A pallet conveyor stands on pairs of legs. This bar joins the first two legs on each side, once near the floor and once near the deck.

- Legs: 50 x 50 mm, with facing sides 440 mm apart.
- On one side of the conveyor a pushing unit hangs on the bars. Two pads, each 110 mm high and 50 mm wide, sit flat across the bar's outer face, 100 mm from the middle towards one leg and 185 mm towards the other.
- Worst load: 1.7 kN, level and outward, at the pad 100 mm from the middle, with about 1 kN inward at the other.
- The bar becomes a permanent part of the frame and is painted with it.
- Dry factory air with plastic dust.
- 80 a year.

The bar must fill a 440 mm gap and resist a sideways pull of 1.7 kN. I take 50 x 50 mm square tube in S235, the same width as the legs, so the faces lie flush and each pad bears on the bar's full height.

The pull acts 120 mm from one end. As a simple beam, without the relief from the other pad, the bar sees 1,700 x 120 x 320 / 440 = 148 N m. A 2 mm wall gives a section modulus of about 5,600 mm³, so the stress is about 27 MPa against a yield of 235. Nothing is screwed into this bar, so it needs no thicker wall.

It is sawn square to 440 mm and welded between the legs. That closes both ends, so one 4.5 mm hole in the middle of the underside lets the hot air out during welding.

The part in FreeCAD (millimetres):

```python
"""Short side bar."""

import FreeCAD as App
import Part
from FreeCAD import Vector

BAR, BAR_R = 50, 5
LIGHT_WALL = 2  # of the bars that take no screws
FRONT_BAY = 490


def rounded_bar(w, h, radius, start, end):
    bar = Part.makeBox(end - start, w, h, Vector(start, -w / 2, -h / 2))
    long_edges = [e for e in bar.Edges if e.BoundBox.XLength > (end - start) / 2]
    return bar.makeFillet(radius, long_edges)


def box_tube(w, h, wall, radius, start, end):
    outside = rounded_bar(w, h, radius, start, end)
    inside = rounded_bar(w - 2 * wall, h - 2 * wall, radius - wall, start, end)
    return outside.cut(inside)


length = FRONT_BAY - BAR
wall = LIGHT_WALL

tube = box_tube(BAR, BAR, wall, BAR_R, -length / 2, length / 2)
vent = Part.makeCylinder(4.5 / 2, wall, Vector(0, 0, -BAR / 2))  # vent for welding

result = tube.cut(vent)
Part.show(result)
```
